The roof frame of a bolting rig tilts on a single pin at the head of its column. Design the hub that carries the frame on that pin.

- Pin: 40 mm in diameter, fixed in two cheeks with 120 mm between them.
- Frame: two upright plates, each 20 mm thick, 119 mm over their outsides. Both have a 62.4 mm hole for the hub and are welded to it.
- Bearings: two wrapped bronze bushes, 40 × 44 × 40 mm, pressed in.
- Load: about 70 kN across the pin when the roof settles. Slow tilting, 15° either way.
- Wet and dusty, out of easy reach; it must take grease from an M6 nipple without being dismantled.
- 40 a year.

The pin's load of 70 kN falls on two bushes of 40 × 40 mm, or 22 MPa, which greased bronze takes at this slow movement.

The hub is a thick S355 tube, 62 mm outside and 44 inside. It is 119 mm long, flush with the outsides of the frame's plates, and leaves 1 mm of play in all between the cheeks. The 9 mm wall gives the nipple enough thread and backs the bushes.

The tube is faced first and bored to H7 only after it is welded into the frame. Welding would pull a finished bore out of round, and the bushes would then be loose or tight.

Each end has a 1 mm lead-in for pressing. The two bushes leave a 39 mm space between them. The nipple's hole enters there, so grease from one nipple reaches both bushes from the middle and pushes dirt outward. The space round the pin holds about 10 cm³, or some ten strokes of a hand gun, and is filled at assembly; from then on every stroke reaches the bushes.

CAD program (build123d, mm):

```python
"""Roof boss."""

from build123d import *

X = Vector(1, 0, 0)
RAM_PIN = 40
EYE_BOSS_OD = 62
EYE_BUSH_WALL = 2
NIPPLE = 6
LUG_T = 20
SPINE_Y = 49.5
SPINE_GRIP = round(2 * SPINE_Y + LUG_T)


def stud(d, length, way, *starts, mode=Mode.ADD):
    with Locations(*[Plane(p, z_dir=way) for p in starts]):
        Cylinder(d / 2, length, align=(Align.CENTER, Align.CENTER, Align.MIN), mode=mode)


def drill(d, depth, way, *starts):
    stud(d, depth, way, *starts, mode=Mode.SUBTRACT)


def sleeve(bore, outside, length, lead=0):
    with BuildPart() as part:
        with BuildSketch():
            Circle(outside / 2)
            Circle(bore / 2, mode=Mode.SUBTRACT)
        extrude(amount=length)
        if lead:
            chamfer(part.edges().filter_by(GeomType.CIRCLE), lead)
    return part.part


length = SPINE_GRIP

with BuildPart() as part:
    add(sleeve(RAM_PIN + 2 * EYE_BUSH_WALL, EYE_BOSS_OD, length))
    chamfer(part.edges().filter_by(GeomType.CIRCLE).group_by(SortBy.RADIUS)[0], 1)
    drill(NIPPLE, EYE_BOSS_OD / 2, -X, (EYE_BOSS_OD / 2, 0, length / 2))

result = part.part
```
